Four of these plates in a plotter, 8,000 a year, each hold a roller microswitch at an end of travel. The switch has two holes 9.5 mm apart. At its click the roller's crest stands 14.8 mm from their line, up to 0.8 either way, and 7 mm to one side of their middle. In one use the plate lies on a beam, held by two M4 screws 8 mm apart along it; the moving part stops solidly 12 mm from the screws' line, and the latest click must come 0.5 mm sooner. Its underside is 7 mm above the beam; the switch is 6.5 mm thick, with its 3 mm wide roller midway in that. There is no access from below. In the other use two M4 screws 16 mm apart hold it upright. The crest lies 41 mm beyond them, must be adjustable inward, and meets an 8 mm strip centred 3 mm to one side of the screws' middle. A runaway carriage pushes with 48 N. Indoors.

One plate serves both uses if the switch can sit lengthwise or crosswise. It is 40 × 24 × 3 mm acrylic, laser cut without a tool, and insulates the switch's tabs.

Three slots, 8 mm between end centres, take the M4 screws. On the beam both screws stand at the ends of the middle slot. Upright, they use the outer two, and the plate can move 7.7 mm inward.

Lengthwise, the switch holes lie 14.8 − 0.8 − 0.5 − 12 = 1.5 mm behind the screws' line. They are 1.9 mm pilots for tapping screws, since no nut can be reached. These short threads in acrylic are the weak point. The roller's middle stands 3 + 6.5/2 = 6.25 mm above the beam, so only 6.25 + 1.5 − 7 = 0.75 mm of its width meets the moving part: the sheet must be no thinner.

Crosswise, the pair is centred 4 mm off the middle, so the roller runs 3 mm to the other side, on the strip. These are 2.2 mm through holes. The 48 N act 7 mm beside their middle, so the nearer M2 screw takes 24 + 48 × 7/9.5 = 59 N and bears with 59/(2 × 3) = 10 N/mm². Holes narrower than the sheet's thickness are drilled.

The model, in FreeCAD:

```python
"""Switch plate. From the slotted end along x; it takes a switch lengthwise on tapping screws, or crosswise on through screws."""

import FreeCAD as App
import Part
from FreeCAD import Vector

GRID = 8                      # hole pitch in plates and brackets
HOLE = 4.1                    # grid hole for M4
WIDE = 24
PLATE_R = 2
ACRYLIC = 3
SWITCH_HOLES = 9.5
SWITCH_CLICK = 14.8
SWITCH_SCATTER, SWITCH_OVERTRAVEL = 0.8, 0.5  # of the click from switch to switch; past the latest click
SWITCH_STOPPED = SWITCH_CLICK - SWITCH_SCATTER - SWITCH_OVERTRAVEL  # the crest at the solid stop, on the beam, where the plate can't be adjusted
SWITCH_PLATE_L, SWITCH_SLOTS, SWITCH_PILOT = 40, (5, 13), 1.9
SWITCH_AT = 31.5              # middle of both pairs of switch holes, from the slotted end
SWITCH_BACK = SWITCH_STOPPED - WIDE / 2  # of the lengthwise pair, behind the screws' line: even the latest click comes before the solid stop
SWITCH_OFFSET = 4             # of the crosswise pair: the roller meets the middle of the 8 mm strip
M2_CLEAR = 2.2
SWITCH_PILOTS = [(SWITCH_AT + d * SWITCH_HOLES / 2, SWITCH_BACK) for d in (-1, 1)]
SWITCH_BOLTS = [(SWITCH_AT, SWITCH_OFFSET + d * SWITCH_HOLES / 2) for d in (-1, 1)]


def slot(x1, x2, y, width, height):
    r = width / 2
    wire = Part.Wire([
        Part.LineSegment(Vector(x1, y - r, 0), Vector(x2, y - r, 0)).toShape(),
        Part.Arc(Vector(x2, y - r, 0), Vector(x2 + r, y, 0), Vector(x2, y + r, 0)).toShape(),
        Part.LineSegment(Vector(x2, y + r, 0), Vector(x1, y + r, 0)).toShape(),
        Part.Arc(Vector(x1, y + r, 0), Vector(x1 - r, y, 0), Vector(x1, y - r, 0)).toShape(),
    ])
    return Part.Face(wire).extrude(Vector(0, 0, height))


plate = Part.makeBox(SWITCH_PLATE_L, WIDE, ACRYLIC, Vector(0, -WIDE / 2, 0))
plate = plate.makeFillet(PLATE_R, [e for e in plate.Edges if e.BoundBox.ZLength > ACRYLIC / 2])

cuts = [slot(SWITCH_SLOTS[0], SWITCH_SLOTS[1], y, HOLE, ACRYLIC) for y in (-GRID, 0, GRID)]
cuts += [Part.makeCylinder(SWITCH_PILOT / 2, ACRYLIC, Vector(x, y, 0)) for x, y in SWITCH_PILOTS]
cuts += [Part.makeCylinder(M2_CLEAR / 2, ACRYLIC, Vector(x, y, 0)) for x, y in SWITCH_BOLTS]

result = plate.cut(cuts)
Part.show(result)
```
